- One shaft works all four poles of a switch, turning 72° each way. 20,000 a year, indoors.
- Positions are in mm along the shaft from the mechanism case's seam.
- To the right: a pinion with a 7 bore runs free, from 4.6 left to 15.8 right. Then comes the case wall, 16 to 18.5 right, with a 7.08 hole. Outside it is free room.
- To the left: the driver, with an 8.1 square bore, from 5 to 18.4. Then four pole cranks with 8.15 square bores, tightest at their middles: 36.5, 72.5, 108.5 and 144.5. The corners of all these bores have a radius of 0.5.
- The outer face of the last pole is at 162.5; the shaft must end inside it.
- It goes in from the left, and may then shift endways by 0.7 at most.
- Worst load: 22 N m from the driver to the last crank, with a contact welded there. Twist lets the handle nearer OFF.

Torque enters at the driver and leaves at the cranks, all through square bores. Bright 8 mm square bar in C45 fits them if it is ordered drawn with corners of 0.5 mm radius. Sharp-cornered stock bar does not: it is 11.3 mm across the corners, and the driver's bore only 11.0 mm. The rounded bar is only sawn to 179.5 mm and turned at one end, then zinc-plated against rust.

- **Strength:** 22,000 / (0.208 x 8³) = 207 MPa in shear, which cold-drawn C45 bears.
- **Stiffness:** over the 126 mm from driver to last crank it twists 22,000 x 126 / (0.141 x 8⁴ x 80,000) = 0.06 rad, or 3.4°. A 6 mm bar would twist about three times as far.
- **Round end:** 6.88 mm, since the pinion runs free there and the end carries no torque. Turning it leaves a shoulder 0.2 mm from the pinion's face.
- **Endways:** a groove 0.8 mm wide, just outside the case wall, takes a 0.7 mm clip. Clip and shoulder hold the pinion and the wall between them.
- **Left end:** at 158.5 mm, 4 mm inside the last pole's face.

The model, in FreeCAD:

```python
"""Cross shaft."""

import FreeCAD as App
import Part
from FreeCAD import Vector

POLES = 4
PITCH = 36
SIDE = PITCH / 2
SHAFT_SQUARE = 8
SHAFT_CORNER = 0.5
SHAFT_END_D = 6.88
CASE_SIDE = 18.5
CASE_AT = (POLES - 1) * PITCH + SIDE + CASE_SIDE
DRIVER_Z = 5
SHAFT_STEP, SHAFT_LEFT, SHAFT_RIGHT = DRIVER_Z - 0.2, CASE_AT + 14, -CASE_SIDE - 2.5
GROOVE_D, GROOVE_W, GROOVE_Z = 6, 0.8, -CASE_SIDE - 0.9  # for a DIN 6799 clip

shaft = Part.makeBox(SHAFT_SQUARE, SHAFT_SQUARE, SHAFT_LEFT - SHAFT_STEP,
                     Vector(-SHAFT_SQUARE / 2, -SHAFT_SQUARE / 2, SHAFT_STEP))
shaft = shaft.makeFillet(SHAFT_CORNER, [e for e in shaft.Edges if e.BoundBox.ZLength > 1])

end = Part.makeCylinder(SHAFT_END_D / 2, SHAFT_STEP - SHAFT_RIGHT, Vector(0, 0, SHAFT_RIGHT))
end = end.makeChamfer(0.4, [e for e in end.Edges if e.CenterOfMass.z < SHAFT_RIGHT + 0.01])

groove = Part.makeCylinder(SHAFT_END_D, GROOVE_W, Vector(0, 0, GROOVE_Z))
groove = groove.cut(Part.makeCylinder(GROOVE_D / 2, GROOVE_W, Vector(0, 0, GROOVE_Z)))

result = shaft.fuse(end).removeSplitter().cut(groove)
Part.show(result)
```
